- Carries the drive from a servo's first gear to a metal pinion on its own axis, at about 520 rpm. Heights are from the fixed thrust face it rests on; mm.
- That face tops a 5.6 boss. From −3.8 down, the boss widens to a 9 mm hood. A fixed 2 mm pin rises from it.
- Driving pinion, 13 away, at −6.5 to −2.1: 11 teeth, module 0.5, 20°, shifted +0.35. The wheel below it ends at −6.5.
- On that same neighbouring axis, a 12 mm pinion turns from −2 to 8, then a 21.6 mm wheel above 8.
- The metal pinion has a knurled shank, 4 across and 7 long. It enters from above and runs on the pin.
- Tooth force 23 N; 0.24 N m passes into the shank.
- Case posts leave a radius of 11.
- 50,000 a year.

The drive has to come in below the thrust face and leave above it, with a fixed hood in between. The gear is therefore a bell, with a 10 mm bore and 6 mm depth, which clears the 9 mm hood by about 0.5 mm all round.

The 13 mm centre distance gives 41 teeth. The face is 3.6 mm and ends 0.4 mm below the neighbouring 12 mm pinion. The bell's outside is 13.2 mm, which passes that pinion with 0.4 mm to spare.

Above the bell, an 8 mm hub gives the shank a 3.97 mm hole, 7.3 mm long. The shank stays 0.3 mm clear of the thrust face, so plastic alone rubs there.

At 23 N the root stress is only about 46 MPa, so PA6-GF30 is strong enough, and it grips the knurl. The walls of bell, web and hub are about 1.6 to 2 mm thick, which suits injection moulding.

The model, in FreeCAD:

```python
"""Second gear. z = 0 is the underside of its wheel, 6 mm below the thrust face."""

import math
import FreeCAD as App
import Part
from FreeCAD import Vector

LEAD_IN = 0.3
INSIDE_R = 0.5


class Stage:
    def __init__(self, module, pinion, wheel, angle, pinion_addendum, wheel_addendum, shift, pinion_thin, wheel_thin):
        self.module = module
        self.pinion, self.wheel = pinion, wheel
        self.angle = angle
        self.pinion_addendum, self.wheel_addendum = pinion_addendum, wheel_addendum
        self.shift = shift
        self.pinion_thin, self.wheel_thin = pinion_thin, wheel_thin


STAGE_2 = Stage(0.5, 11, 41, 20, 0.95, 0.95, 0.35, 0.15, 0.05)  # 23 N: plastic 35 MPa, plastic 46
DEDENDUM = 1.25
DECK_Z, DECK_T = 29.8, 1.8
DECK_TOP = DECK_Z + DECK_T
HOOD_H = 5.2
HOOD_BOSS_H = 3.8
GEAR_2_Z, GEAR_2_H, GEAR_2_FACE = 34.6, 13.3, 3.6
BELL_BORE, BELL_WALL, GEAR_2_HUB_D, GEAR_2_RIM_D = 10, 1.6, 8, 16.2
BELL_DEPTH = DECK_TOP + HOOD_H + HOOD_BOSS_H - GEAR_2_Z
SHANK_SEAT_D = 3.97
UP, DOWN = Vector(0, 0, 1), Vector(0, 0, -1)


def lean(height, taper=1):
    """How far a drafted wall leans over its height."""
    return height * math.tan(math.radians(taper))


def circles(shape, r, z):
    """The circular edges of radius r at height z."""
    return [e for e in shape.Edges if isinstance(e.Curve, Part.Circle)
            and abs(e.Curve.Radius - r) < 1e-4 and abs(e.Curve.Center.z - z) < 1e-4]


def lead_in(z, d, size=LEAD_IN):
    """Cutter for the chamfered mouth of a hole that runs down from z."""
    return Part.makeCone(d / 2 + size, d / 2 - size, 2 * size, Vector(0, 0, z), DOWN)


def recess(z, direction, outside, depth):
    """A drafted pocket with a rounded corner in its floor."""
    floor_r = outside / 2 - lean(depth)
    hollow = Part.makeCone(outside / 2, floor_r, depth, Vector(0, 0, z), direction)
    return hollow.makeFillet(INSIDE_R, circles(hollow, floor_r, z + direction.z * depth))


def polar(r, angle):
    return Vector(r * math.cos(angle), r * math.sin(angle), 0)


def tip_radius(stage, teeth, shift):
    addendum = stage.pinion_addendum if teeth == stage.pinion else stage.wheel_addendum
    return stage.module * (teeth / 2 + addendum + shift)


def spline(points):
    curve = Part.BSplineCurve()
    curve.interpolate(points)
    return curve.toShape()


def gear_outline(stage, teeth, shift, thin):
    """Involute teeth whose fully rounded roots run tangent into the flanks; the first tooth lies on +x."""
    alpha, step = math.radians(stage.angle), 2 * math.pi / teeth
    base, tip = stage.module * teeth / 2 * math.cos(alpha), tip_radius(stage, teeth, shift)
    root = stage.module * (teeth / 2 + shift - DEDENDUM)
    involute = lambda a: math.tan(a) - a
    half = lambda r: (math.pi / 2 + 2 * shift * math.tan(alpha) - thin) / teeth + involute(alpha) - involute(math.acos(base / r))
    root_r = 0
    for _ in range(20):  # the largest circle that lies in the gap, on the root circle
        centre = max(base, root + root_r)
        root_r = base * (step / 2 - half(centre))
    foot = math.hypot(base, max(0, math.sqrt(centre ** 2 - base ** 2) - root_r))
    radii = [foot + (tip - foot) * f for f in (0, 0.15, 0.4, 0.7, 1)]
    edges = []
    for k in range(teeth):
        a = k * step
        edges.append(spline([polar(r, a - half(r)) for r in radii]))
        edges.append(Part.Arc(polar(tip, a - half(tip)), polar(tip, a), polar(tip, a + half(tip))).toShape())
        edges.append(spline([polar(r, a + half(r)) for r in reversed(radii)]))
        edges.append(Part.Arc(polar(foot, a + half(foot)), polar(root, a + step / 2), polar(foot, a + step - half(foot))).toShape())
    return Part.Face(Part.Wire(edges))


def wheel_outline(stage):
    return gear_outline(stage, stage.wheel, -stage.shift, stage.wheel_thin)


bore = SHANK_SEAT_D

bell_d, bell_top = BELL_BORE + 2 * BELL_WALL, BELL_DEPTH + BELL_WALL
web_top = BELL_WALL

gear = wheel_outline(STAGE_2).extrude(Vector(0, 0, GEAR_2_FACE))
gear = gear.cut(recess(GEAR_2_FACE, DOWN, GEAR_2_RIM_D, GEAR_2_FACE - web_top))

# The bell stands on the web and measures bell_d at the wheel's upper face
bell_foot_r = bell_d / 2 + lean(GEAR_2_FACE - web_top)
bell_top_r = bell_d / 2 - lean(bell_top - GEAR_2_FACE)
bell = Part.makeCone(bell_foot_r, bell_top_r, bell_top - web_top, Vector(0, 0, web_top), UP)
bell = bell.makeFillet(2 * INSIDE_R, circles(bell, bell_top_r, bell_top))
gear = gear.fuse(bell)
gear = gear.makeFillet(INSIDE_R, circles(gear, bell_foot_r, web_top))

hub_r, hub_h = GEAR_2_HUB_D / 2, GEAR_2_H - bell_top
gear = gear.fuse(Part.makeCone(hub_r, hub_r - lean(hub_h), hub_h, Vector(0, 0, bell_top), UP))
gear = gear.makeFillet(INSIDE_R, circles(gear, hub_r, bell_top))

gear = gear.cut(recess(0, UP, BELL_BORE, BELL_DEPTH))
gear = gear.cut(Part.makeCylinder(bore / 2, GEAR_2_H))
gear = gear.cut(lead_in(GEAR_2_H, bore))

result = gear
Part.show(result)
```
